The sheets of this part, stacked 60 mm high, form the magnetic core of an eight-pole, three-phase servo motor.

- Rotor: 76.6 mm outside, turning at up to 2,800 rpm, with a field that peaks at 0.9 T in the gap.
- Winding: twelve coils, each spanning 45°, one coil side to a slot. A side has 33 turns of two 0.85 mm wires, plus 0.25 mm insulation, and is drawn in from the bore.
- Housing: aluminium, 120.00 mm bore, wall 4.5 mm. It must grip the stack against 22 N m up to 130 °C.
- A 4 mm pin in the housing points at the axis and ends 58.2 mm from it; it sets the stack's angle.
- The stack must hold together before it is wound.
- 720,000 a year.

At 2,800 rpm the field alternates at 187 Hz, so I use 0.5 mm M400-50A, stamped in a progressive die; the volume leaves no other sensible process.

Twelve coils have 24 sides, hence 24 slots. The bore is 78 mm, which leaves 0.7 mm round the rotor. Parallel teeth 5.2 mm wide carry 0.9 x 10.2 / 5.2 = 1.8 T. The slots widen outward to a round floor and leave 6.2 mm of back iron at about 1.4 T. Their 2.6 mm mouths let the wires through, while the tooth tips keep a wedge in.

The outside is 120.18 mm. The aluminium grows 0.15 mm more than the steel by 130 °C, so 0.03 mm of grip remains. Six notches, 4.1 mm wide, lie behind teeth, where the iron is deepest. Five take weld seams and the sixth takes the pin.

The model, in build123d:

```python
"""Stator lamination."""

import math
from build123d import *

SHEET_T = 0.5
STATOR_D, STATOR_BORE = 120, 78
SHRINK_FIT = 0.18  # 0.08 is left at 90 C, which holds over 400 N m, and 0.03 at 130 C
SLOTS = 24
SLOT_PITCH = 360 / SLOTS
TOOTH_W = 5.2
SLOT_MOUTH, SLOT_FROM, SLOT_CENTRE = 2.6, 40, 50  # a pear-shaped slot, from its shoulders to the centre of its round floor
NOTCHES, NOTCH_W, NOTCH_DEPTH = 6, 4.1, 2  # five take the weld seams, one the pin


def lean(height, angle):
    return height * math.tan(math.radians(angle))


def polar(radius, angle):
    return radius * math.cos(math.radians(angle)), radius * math.sin(math.radians(angle))


def slot_half_width(x, inset=0):
    """The teeth have parallel flanks, so a slot widens outward."""
    return lean(x, SLOT_PITCH / 2) - (TOOTH_W / 2 + inset) / math.cos(math.radians(SLOT_PITCH / 2))


SLOT_R = polar(SLOT_CENTRE, SLOT_PITCH / 2)[1] - TOOTH_W / 2


def slot_outline(start, inset):
    """A slot along +x, less inset on its flanks and floor."""
    near, (x, y) = slot_half_width(start, inset), polar(SLOT_R - inset, 90 + SLOT_PITCH / 2)
    with BuildSketch() as flat:
        with BuildLine():
            Polyline((SLOT_CENTRE + x, y), (start, near), (start, -near), (SLOT_CENTRE + x, -y))
            ThreePointArc((SLOT_CENTRE + x, -y), (SLOT_CENTRE + SLOT_R - inset, 0), (SLOT_CENTRE + x, y))
        make_face()
    return flat.sketch


def slot_opening():
    """The slot with its mouth, as it is punched."""
    with BuildSketch() as flat:
        add(slot_outline(SLOT_FROM, 0))
        fillet(flat.vertices().group_by(Axis.X)[0], 0.3)
        with Locations((SLOT_FROM, 0)):
            Rectangle(2 * (SLOT_FROM - STATOR_BORE / 2 + 1), SLOT_MOUTH)
    return flat.sketch


SLOT_ANGLES = [(k + 0.5) * SLOT_PITCH for k in range(SLOTS)]
NOTCH_ANGLES = [k * 360 / NOTCHES - 90 for k in range(NOTCHES)]

with BuildPart() as sheet:
    with BuildSketch():
        Circle((STATOR_D + SHRINK_FIT) / 2)
        Circle(STATOR_BORE / 2, mode=Mode.SUBTRACT)
        with PolarLocations(0, SLOTS, SLOT_ANGLES[0]):
            add(slot_opening(), mode=Mode.SUBTRACT)
        with PolarLocations(STATOR_D / 2, NOTCHES, NOTCH_ANGLES[0]):
            RectangleRounded(2 * NOTCH_DEPTH, NOTCH_W, 0.4, mode=Mode.SUBTRACT)
    extrude(amount=SHEET_T)

result = sheet.part
```
